- The thigh of a toy spider's leg, with a pointed knee. It joins shin and drive lever into one rigid leg, which is hinged on the hip arm.
- Datum: the hip's upright axis; x outward, z above the floor, all at mid-stroke.
- Hinge: 2.5 x 10 mm steel pin, level across the leg at x = 23, z = 19. Round covers, 13 mm across, are fixed over its ends at 4.5 mm from the leg's middle plane.
- Hip arm: 5.9 mm wide, enters from the inner side and reaches x = 29.4. The drive swings the thigh about 3° each way on it, and stops on the arm catch the thigh at 5.5°.
- Drive lever: its head, 2.6 wide and 3.4 high, is centred at z = 21.5, ends at x = 30 and must sit tight. It may carry a small moulding mark on its end.
- Shin: its end face stands at x = 45.5, from z = 40.5 to 57. It is 6.2 mm wide at z = 41, each side leaning in 0.012 mm per mm of height.
- Load: 9 N at the claw, x = 119.
- Yearly need: 800,000.

Three neighbours meet inside a slim leg, so the thigh is a hollow ABS moulding with two rooms. One opens inward for the hip arm, the other outward for the shin. Both release along the leg, and only the pin's bore needs a side core.

- The inner room is 6.0 mm wide at its narrowest, for the 5.9 mm arm. The cheeks beside the pin are about 1.3 mm thick.
- Between the rooms stands a socket 3.4 mm deep, 0.03 mm tighter than the lever's head each way, so the lever is pressed in. Its floor is 1.2 mm thick, and a 1.8 mm hole there clears the moulding mark.
- The outer room's flanks follow the shin's lean, which leaves a thin gap for adhesive.
- A rib, 1.1 mm thick at its step, gives the shin's end a definite seat, so every leg comes out the same length.
- The knee is a wider block, about 10 mm across, with a rounded peak.

CAD program (CadQuery, mm):

```python
"""Femur."""

from math import cos, dist, radians, sin, tan
import cadquery as cq

SHUT_OFF = 3.5  # lean of a window's edge, where the mould's halves shut on each other
KNUCKLE = (23, 19)
KNUCKLE_PIN = 2.5
LOBE_R = 6
PEAK_R = 0.9
FEMUR_BACK = [(17.8, 28.6), (27, 38.5), (36.5, 46)]
FEMUR_KNEE = [(35.6, 46), (36, 51), (53.2, 66.4)]
FEMUR_NOSE = [FEMUR_KNEE[-1], (56.6, 60), (57.4, 53), (54.8, 45), (49, 39.4)]
FEMUR_EDGE = [(44.5, 38.6), (36.5, 26), (28, 15.6)]
FEMUR_SIDE = [FEMUR_BACK, (47, 46), FEMUR_EDGE, [(KNUCKLE[0] + LOBE_R * cos(radians(a)), KNUCKLE[1] - LOBE_R * sin(radians(a))) for a in (40, 65, 90, 120, 150, 180)]]
FEMUR_HALF, FEMUR_KNEE_HALF, FEMUR_ROOM = 4.35, 4.9, 3.1
SOCKET_X, SOCKET_FLOOR, SOCKET_HOLE = (26.6, 30), 1.2, 1.8  # socket that takes the drive lever, here called the rocker; a hole in its floor clears the moulding mark on the lever's end
POCKET_LIP = (19.4, 27)  # where the roof of the room for the hip arm begins to fall
FEMUR_RIB = [(28.6, 38.7), (47.8, 38.9), (47.8, 40.4), (45.42, 40.45), (45.72, 57.4), (37, 50), (37, 45.8)]
TIBIA_LEAN = 0.012
HIP_HALF = 2.95
ROCKER = 2.6
ROCKER_HEAD = 3.4
CRANK_Z = 21.5


def hull(low, high):
    """The solid with flat faces between two like polygons."""
    sides = [[low[k - 1], low[k], high[k], high[k - 1]] for k in range(len(low))]
    faces = [cq.Face.makeFromWires(cq.Wire.makePolygon(corners, close=True)) for corners in (low, high, *sides)]
    return cq.Solid.makeSolid(cq.Shell.makeShell(faces))


def across(outline, y0, y1):
    """An (x, z) outline drawn from y0 to y1; a list among its points is one smooth curve."""
    runs = [item if isinstance(item, list) else [item] for item in outline]
    sketch = cq.Workplane("XZ", origin=(0, y1, 0))
    for k, run in enumerate(runs):
        sketch = sketch.lineTo(*run[0]) if k else sketch.moveTo(*run[0])
        if len(run) > 1:
            sketch = sketch.spline(run[1:], includeCurrent=True)
    return sketch.close().extrude(y1 - y0)


def blade(outline, x, half, slope, lean=0):
    """An (x, z) outline between two flat flanks that lie at y = +-half at x and open by slope along x; with lean, they close upward from z = 20."""
    xs = [p[0] for item in outline for p in (item if isinstance(item, list) else [item])]
    corners = ((min(xs) - 3, -1), (max(xs) + 3, -1), (max(xs) + 3, 1), (min(xs) - 3, 1))
    low, high = ([(end, s * (half + slope * (end - x) - lean * (z - 20)), z) for end, s in corners] for z in (-5, 70))
    return across(outline, -20, 20).intersect(hull(low, high))


def rounded(body, radius, back):
    """The solid with its flanks rounded along the run of points named back."""
    def along(edge):
        a, b = edge.startPoint(), edge.endPoint()
        return all(any(dist((v.x, v.z), p) < 0.01 for p in back) for v in (a, b)) and a.y * b.y > 0
    return body.edges().filter(along).fillet(radius)


def blunted(body):
    """The solid with its peak rounded, and the edges that run down from it."""
    return body.edges(">Z").fillet(PEAK_R)


def pocket_roof():
    """Its outer end, behind the rocker's socket."""
    middle = SOCKET_X[1] + SOCKET_FLOOR / 2
    return middle, POCKET_LIP[1] - (middle - POCKET_LIP[0]) * tan(radians(SHUT_OFF))


def femur_room():
    """The channel under the femur's back, open outward; its flanks follow the tibia's."""
    back = [(x + 1, z - 1) for x, z in FEMUR_BACK]
    end, lip = pocket_roof(), POCKET_LIP
    outline = [(back[0][0] - 0.5, lip[1]), back, (37.4, 45.6), (37.5, 50.3), (51.8, 62.1), (62, 62.4), (62, 10), (end[0], 10), end, lip]
    return blade(outline, 18, FEMUR_ROOM, tan(radians(0.6)), TIBIA_LEAN)


def femur_pocket():
    """The room for the hip arm, open inward."""
    end, lip = pocket_roof(), POCKET_LIP
    return blade([(10, 10), (end[0], 10), end, lip, (lip[0], 27.8), (10, 28)], end[0], HIP_HALF + 0.05, -tan(radians(0.6)))


def knuckle_bore(d, reach=6):
    return cq.Workplane("XZ", origin=(KNUCKLE[0], reach, KNUCKLE[1])).circle(d / 2).extrude(2 * reach)


slope, (mouth, floor) = tan(radians(0.6)), SOCKET_X

thigh = rounded(blade(FEMUR_SIDE, 17, FEMUR_HALF, slope), 1.1, FEMUR_BACK)
knee = blunted(rounded(blade([*FEMUR_KNEE[:2], FEMUR_NOSE, (44.8, 38.8)], 36, FEMUR_KNEE_HALF, slope), 1.2, FEMUR_KNEE[1:]))
rib = blade(FEMUR_RIB, 47.8, 0.55, -slope)

socket_block = (
    cq.Workplane("XY", origin=(mouth, 0, CRANK_Z))
    .box(floor + SOCKET_FLOOR - mouth, 6.8, 6, centered=(False, True, True))
    .intersect(across([(20, 10), (23.3, 10), (40.3, 31), (20, 31)], -5, 5))
)
socket = cq.Workplane("XY", origin=(mouth, 0, CRANK_Z)).box(floor - mouth, ROCKER - 0.03, ROCKER_HEAD - 0.03, centered=(False, True, True))
socket_hole = cq.Workplane("YZ", origin=(floor, 0, CRANK_Z)).circle(SOCKET_HOLE / 2).extrude(SOCKET_FLOOR)

femur = (
    thigh.union(knee)
    .cut(femur_room())
    .cut(femur_pocket())
    .union(rib)
    .union(socket_block)
    .cut(socket)
    .cut(knuckle_bore(KNUCKLE_PIN + 0.02))
    .cut(socket_hole)
)

result = femur
```
